This is the hard centre of a 70 mm wheel for a robot car, between a rubber tyre and a plastic drive shaft; 200,000 a year. Measured inward from the tyre's outer side, the tyre is 10 mm wide, with a free bore of 57.6 mm and a groove 0.3 mm deep and 0.8 mm wide at 5.4 mm; the shaft, 5.5 mm across with flats 3.7 mm apart, ends at 8.8 mm and comes from a gearbox face at 17.3 mm, against which lies a fixed 2 mm plate. The wheel carries 5 N and 0.078 N m, or 0.32 N m in a rare stall, and buyers push it on and pull it off by hand, or secure it with a 2 × 6 mm screw of 3.5 mm head that needs 4 mm of thread in the shaft's end.

Shaft and tyre lie at different depths, so the hub stands 4.6 mm proud of the rim and ends 0.7 mm short of the plate. One ABS moulding, fed at the hub, forms it all and runs true.

The shaft enters a flatted pocket 5.8 mm deep, with 0.15 mm of play. The flats carry the torque, and six crush ribs, drawn 0.05 mm tight across the shaft, hold the wheel on. About 50 N should move it, which is to be tested. A 1.8 mm floor takes the screw's head and leaves 4.2 mm of thread in the shaft.

The rim is 59 mm across and stretches the tyre's bore by 1.4 mm. A 0.3 mm bead fits the groove and stops the tyre walking off sideways. The rim is thickest at the bead and tapers both ways, so the mould parts there. Six scooped spokes, about 2.2 mm thick at their widest, join rim and hub. Every other one has a small hollow stud, those between a dimple.

CAD program (FreeCAD, mm):

```python
"""Wheel centre."""

import FreeCAD as App
import Part
from FreeCAD import Vector
from math import radians, tan

LEAD_IN = 0.3
CLEAR_D = 2.3
SHAFT_D = 5.5
SHAFT_FLATS = 3.7
TYRE_W = 10
RIM_D, RIM_T, RIM_DRAFT = 59, 1.2, 1
RIM_Z0, RIM_STEP = 0.4, 0.25
BEAD_CREST, BEAD_H = 0.2, 0.3  # keys the tyre on the rim
SPOKES, SPOKE_Z0, SPOKE_Z1 = 6, 5.4, 8.3
PETAL = [(3, 1.9), (6.5, 3.5), (13, 5), (21, 6.1), (29, 5.6)]  # radius, half width
SCOOP = [(5, 1.8, -0.2), (13, 4.4, 0.9), (21, 5.5, 1.4), (28.9, 4.8, 0.9)]  # radius, half width, depth
SCOOP_LIFT = 0.4  # height of the scoop's widest line over the spoke
CROWN_SHARE = 0.5  # the outer face bulges by this much of the scoop's depth
HUB_D, HUB_TOP, HUB_DRAFT, HUB_ROOT_R = 9.8, 14.6, 2, 0.8
HUB_Z0, HUB_RECESS_D, HUB_FLOOR_T = 3, 5.6, 1.8
HUB_DEPTH, HUB_PLAY, HUB_LEAD_IN = 5.8, 0.15, 0.5  # takes the 5.5 double-D shaft
RIB_W, RIB_L, RIB_Y, RIB_GRIP = 0.3, 4.8, 1.2, 0.05  # six crush ribs grip the shaft; the wheel goes on and off with about 50 N
WHEEL_SCREW_Z = HUB_TOP - HUB_DEPTH - HUB_FLOOR_T
STUD_R, STUD_BASE_D, STUD_TOP_D, STUD_TOP, STUD_H, STUD_HOLE_D, STUD_HOLE_L = 9.7, 3.6, 2.5, 11.4, 4.1, 1.1, 2.5
DIMPLE_R, DIMPLE_D, DIMPLE_DEPTH = 9.1, 1.2, 0.7


def flatted(diameter, flats, z, height):
    """A cylinder with two flats that face along x."""
    width = diameter + 1
    box = Part.makeBox(flats, width, height, Vector(-flats / 2, -width / 2, z))
    return Part.makeCylinder(diameter / 2, height, Vector(0, 0, z)).common(box)


def polar(shape, count, start_angle=0):
    """Copies of a shape, evenly spaced around the z axis."""
    return [shape.rotated(Vector(0, 0, 0), Vector(0, 0, 1), start_angle + i * 360 / count) for i in range(count)]


def petal():
    """One spoke along x: crowned on the outer side, scooped out on the side toward the gearbox."""
    sides = []
    for side in (1, -1):
        curve = Part.BSplineCurve()
        curve.interpolate([Vector(r, side * w, SPOKE_Z0) for r, w in PETAL])
        sides.append(curve.toShape())
    ends = [Part.makeLine(Vector(r, w, SPOKE_Z0), Vector(r, -w, SPOKE_Z0)) for r, w in (PETAL[0], PETAL[-1])]
    outline = Part.Wire([sides[0], ends[1], sides[1], ends[0]])
    spoke = Part.Face(outline).extrude(Vector(0, 0, SPOKE_Z1 - SPOKE_Z0))

    lofts = []
    for face, share in ((SPOKE_Z0, CROWN_SHARE), (SPOKE_Z1, 1)):
        z = face + SCOOP_LIFT
        sections = []
        for r, w, depth in SCOOP:
            ellipse = Part.Ellipse(Vector(r, w, z), Vector(r, 0, z + share * depth + SCOOP_LIFT), Vector(r, 0, z))
            sections.append(Part.Wire([ellipse.toShape()]))
        lofts.append(Part.makeLoft(sections, True, False, False, 8))
    crown, scoop = lofts
    return spoke.fuse(crown).removeSplitter().cut(scoop).removeSplitter()


def bead(radius):
    """The section of the bead between rim and tyre, from below."""
    crest, foot = BEAD_CREST / 2, BEAD_CREST / 2 + BEAD_H
    return [(radius, SPOKE_Z0 - foot), (radius + BEAD_H, SPOKE_Z0 - crest), (radius + BEAD_H, SPOKE_Z0 + crest), (radius, SPOKE_Z0 + foot)]


rim, inner = RIM_D / 2, RIM_D / 2 - RIM_T
lean, taper = tan(radians(HUB_DRAFT)), (SPOKE_Z0 - RIM_Z0) * tan(radians(RIM_DRAFT))

petals = polar(petal(), SPOKES)
wheel = petals[0].multiFuse(petals[1:]).removeSplitter()
# The spokes end inside the rim
wheel = wheel.common(Part.makeCylinder(inner + RIM_T / 3, TYRE_W)).removeSplitter()

# Rim: it narrows both ways from the bead, and steps out under the spokes
section = [(inner, TYRE_W), (inner - taper, SPOKE_Z0), (inner + RIM_STEP - taper, SPOKE_Z0), (inner + RIM_STEP, RIM_Z0),
           (rim, RIM_Z0), *bead(rim + taper), (rim, TYRE_W)]
profile = Part.makePolygon([Vector(x, 0, z) for x, z in section + section[:1]])
ring = Part.Face(profile).revolve(Vector(0, 0, 0), Vector(0, 0, 1), 360)
wheel = wheel.fuse(ring).removeSplitter()

# Hub
upper = Part.makeCone(HUB_D / 2, HUB_D / 2 - (HUB_TOP - SPOKE_Z0) * lean, HUB_TOP - SPOKE_Z0, Vector(0, 0, SPOKE_Z0))
lower = Part.makeCone(HUB_D / 2 - (SPOKE_Z0 - HUB_Z0) * lean, HUB_D / 2, SPOKE_Z0 - HUB_Z0, Vector(0, 0, HUB_Z0))
wheel = wheel.fuse(upper).removeSplitter()
wheel = wheel.fuse(lower).removeSplitter()
wheel = wheel.makeFillet(LEAD_IN, [e for e in wheel.Edges if e.CenterOfMass.z > HUB_TOP - 0.01])
hub_rings = [e for e in wheel.Edges
             if SPOKE_Z0 - LEAD_IN < e.CenterOfMass.z < SPOKE_Z1 + LEAD_IN
             and isinstance(e.Curve, Part.Circle) and e.Curve.Radius < HUB_D / 2 + 0.01]
wheel = wheel.makeFillet(HUB_ROOT_R, hub_rings)
wheel = wheel.cut(flatted(SHAFT_D + HUB_PLAY, SHAFT_FLATS + HUB_PLAY, HUB_TOP - HUB_DEPTH, HUB_DEPTH))
mouth = [e for e in wheel.Edges if e.CenterOfMass.z > HUB_TOP - 0.01 and e.Length < SHAFT_D]
wheel = wheel.makeChamfer(HUB_LEAD_IN, mouth)

# Crush ribs: two along each flat, one along each round side
rib_z = HUB_TOP - HUB_DEPTH
rib_span = SHAFT_D + 2 * HUB_PLAY
ribs = Part.makeBox(RIB_W, rib_span, RIB_L, Vector(-RIB_W / 2, -rib_span / 2, rib_z))
ribs = ribs.multiFuse([Part.makeBox(SHAFT_D, RIB_W, RIB_L, Vector(-SHAFT_D / 2, y - RIB_W / 2, rib_z)) for y in (-RIB_Y, RIB_Y)])
ribs = ribs.cut(flatted(SHAFT_D - RIB_GRIP, SHAFT_FLATS - RIB_GRIP, rib_z, RIB_L))
wheel = wheel.fuse(ribs.Solids).removeSplitter()

recess = WHEEL_SCREW_Z - HUB_Z0
wheel = wheel.cut(Part.makeCone(HUB_RECESS_D / 2, HUB_RECESS_D / 2 - recess * lean, recess, Vector(0, 0, HUB_Z0)))
wheel = wheel.cut(Part.makeCylinder(CLEAR_D / 2, HUB_TOP - HUB_Z0, Vector(0, 0, HUB_Z0)))

# A hollow stud on every other spoke, a dimple on those between
stud = Part.makeCone(STUD_BASE_D / 2, STUD_TOP_D / 2, STUD_H, Vector(STUD_R, 0, STUD_TOP - STUD_H))
stud_hole = Part.makeCylinder(STUD_HOLE_D / 2, STUD_HOLE_L, Vector(STUD_R, 0, STUD_TOP - STUD_HOLE_L))
dimple = Part.makeCylinder(DIMPLE_D / 2, DIMPLE_DEPTH, Vector(DIMPLE_R, 0, SPOKE_Z1 - DIMPLE_DEPTH))
wheel = wheel.fuse(polar(stud, SPOKES // 2, 360 / SPOKES)).removeSplitter()
wheel = wheel.cut(polar(stud_hole, SPOKES // 2, 360 / SPOKES))
wheel = wheel.cut(polar(dimple, SPOKES // 2))

result = wheel.removeSplitter()
Part.show(result)
```
